Cables cross a robot's turning base as flat spiral coils, stacked inside the casting. Each coil rests on or hangs under a shelf. Design one shelf that serves all three levels.

Datum: the turning axis; angles run anticlockwise from +x, seen from above.

- Hub: 110 mm diameter, turns ±185°, must not touch.
- Casting wall: radius 383 mm.
- Standoffs: M8, on a 700 mm circle at 10, 75, 135, 240 and 305°.
- Coils weigh about 1 kg each and sweep out to radius 320 mm.
- Two coils are strapped to a shelf at radius 250 mm, at 205° and 192°.
- A cable clip, 38 mm across, dips through the top shelf at radius 305 mm, 212°.
- Keep clear: 100 mm round a hose fitting at radius 432 mm, 112°; and everything beyond x = −310, where cables change level.
- Levels are only 20 and 25 mm apart.
- 60 a year.

One pattern for three levels means that every shelf carries every hole, and none can be fitted in the wrong place. The few spare holes cost nothing when the shelf is laser-cut.

The levels are close, so the shelf is flat 1.9 mm sheet without a rim. DX51D comes galvanised and needs no paint, which the conduits would rub off. The outside is 730 mm, 18 mm inside the wall. The 118 mm hole leaves 4 mm round the hub.

Five 9 mm holes take the M8 standoffs. A 44 mm hole lets the clip through with 3 mm to spare. Two pairs of 5.5 mm holes, 16 mm apart, take the straps. The disc is cut straight at x = −305 for the cables, and a round notch of 110 mm radius clears the hose fitting.

The middle isn't supported, so the sheet will sag a little there.

The conduits slide over the holes at every turn of the base, and edges left sharp by the laser would chafe them. So the shelf is deburred after cutting, with every edge broken by about 0.3 mm on both faces, as coils lie above and below it. Rotary brushes reach all the holes in one pass a side and leave the zinc on the faces.

The model, in CadQuery:

```python
"""Cable shelf."""

import math
import cadquery as cq

CLEAR = {3: 3.4, 4: 4.5, 5: 5.5, 6: 6.6, 8: 9, 10: 11, 12: 13.5, 16: 17.5, 20: 22, 24: 25}


def polar(r, angle):
    return r * math.cos(math.radians(angle)), r * math.sin(math.radians(angle))


def circle(d, angles):
    """Points on a bolt circle."""
    return [polar(d / 2, a) for a in angles]


DRAIN_COCK = polar(432, 112)
COIL_HUB_D = 110
SHELF_D = (COIL_HUB_D + 8, 730)
SHELF_T = 1.9
SHELF_SPACERS = {"Shoulder": 20, "Arm": 25}  # too low for a turn to climb on the next
SHELF_FLAT, SHELF_NOTCH = -305, 220  # x of the straight cut, where the cables change level, and diameter of the notch round the hose fitting, DRAIN_COCK
SHELF_POSTS = circle(700, (10, 75, 135, 240, 305))
FLOOR_CLIP_AT = (305, 212)
FLOOR_CLIP = polar(*FLOOR_CLIP_AT)
COIL_STARTS = {"Dress": FLOOR_CLIP_AT, "Shoulder": (250, 205), "Arm": (250, 192)}  # the Shoulder and Arm coils are strapped there to the shelf above
STRAP_HOLE, STRAP_HOLES = 5.5, (-8, 8)

straps = [polar(r + side, angle) for r, angle in map(COIL_STARTS.get, SHELF_SPACERS) for side in STRAP_HOLES]
beyond_flat = cq.Workplane("XY").box(100, 800, 10, centered=(False, True, True)).translate((SHELF_FLAT - 100, 0, 0))

# After cutting, every edge is broken by about 0.3 mm on both faces, because the conduits slide over them; this isn't drawn
result = (
    cq.Workplane("XY")
    .circle(SHELF_D[1] / 2)
    .circle(SHELF_D[0] / 2)
    .extrude(SHELF_T)
    .pushPoints([FLOOR_CLIP])
    .circle(44 / 2)
    .cutBlind(SHELF_T)
    .pushPoints(SHELF_POSTS)
    .circle(CLEAR[8] / 2)
    .cutBlind(SHELF_T)
    .pushPoints([DRAIN_COCK])
    .circle(SHELF_NOTCH / 2)
    .cutBlind(SHELF_T)
    .pushPoints(straps)
    .circle(STRAP_HOLE / 2)
    .cutBlind(SHELF_T)
    .cut(beyond_flat)
)
```
